Behind the twelve coils of a servo motor's stator, 24 ends of 1.4 mm wire must be led to their splices and kept off the rotor. Design the carrier that does this.

Datum is the rear plane of the coils' bobbins. The bobbins stand every 30°, and their inner cheeks leave a clear circle of 40.27 mm radius on which the carrier can centre. Each coil's two ends come out within 3 mm of its centre line, at radii of 42.6 and 49 mm. Twelve splices, 13 long, 4.6 wide and 4 high, lie between the coils, and one star joint, 14 × 5.6 × 5 high, lies further in. Rotor parts up to 34 mm in radius pass through. All of it is varnished in place, insulates at 200 V and sees 140 °C. The yearly need is 4,000.

It must insulate, stay stiff when hot and resist flame, so I mould it in PBT-GF30 V0, as one flat ring with one upright wall.

The floor is 1.4 mm thick and reaches out to a radius of 51.5 mm, which just carries splices centred at 49 mm. Twelve notches, 7 mm wide, open from the rim in to a radius of 41.5 mm, one behind each coil. Both wire ends rise through their notch, and the floor left between notches seats the splices.

The wall has an outer radius of 40.2 mm. Its front 3 mm enter the bobbins with 0.07 mm of play and centre the ring. To the rear it stands up to 7 mm from the datum. The star joint on the floor reaches 6.4 mm, so the wall shields every joint from the rotor. Its inner radius, 38.8 mm, passes the rotor parts freely. Both ends of the wall taper by 0.1 mm a side for the mould.

CAD program (CadQuery, mm):

```python
"""Connection ring. It carries the splices behind the coils, whose ends come through its notches; its wall centres it in the bobbins and keeps the wires off the rotor."""

import cadquery as cq

SLOTS = 12
SLOT_ANGLE = 360 / SLOTS
CONNECTOR_R, CONNECTOR_T, GUARD_R, GUARD_T, GUARD_IN, GUARD_H, WIRE_NOTCH = 51.5, 1.4, 40.2, 1.4, 3, 7, (20, 7)

bore, lean = GUARD_R - GUARD_T, 0.1
ring = (
    cq.Workplane("XZ")
    .polyline([(bore, 0), (bore + lean, GUARD_IN), (GUARD_R - lean, GUARD_IN), (GUARD_R, 0), (CONNECTOR_R, 0), (CONNECTOR_R, -CONNECTOR_T), (GUARD_R, -CONNECTOR_T), (GUARD_R - lean, -GUARD_H), (bore + lean, -GUARD_H)])
    .close()
    .revolve(360, (0, 0), (0, 1))
)
notches = (
    cq.Workplane("XY")
    .polarArray(CONNECTOR_R, SLOT_ANGLE / 2, 360, SLOTS)
    .rect(*WIRE_NOTCH)
    .extrude(-CONNECTOR_T)
    .edges("|Z")
    .fillet(1)
)

result = ring.cut(notches)
```
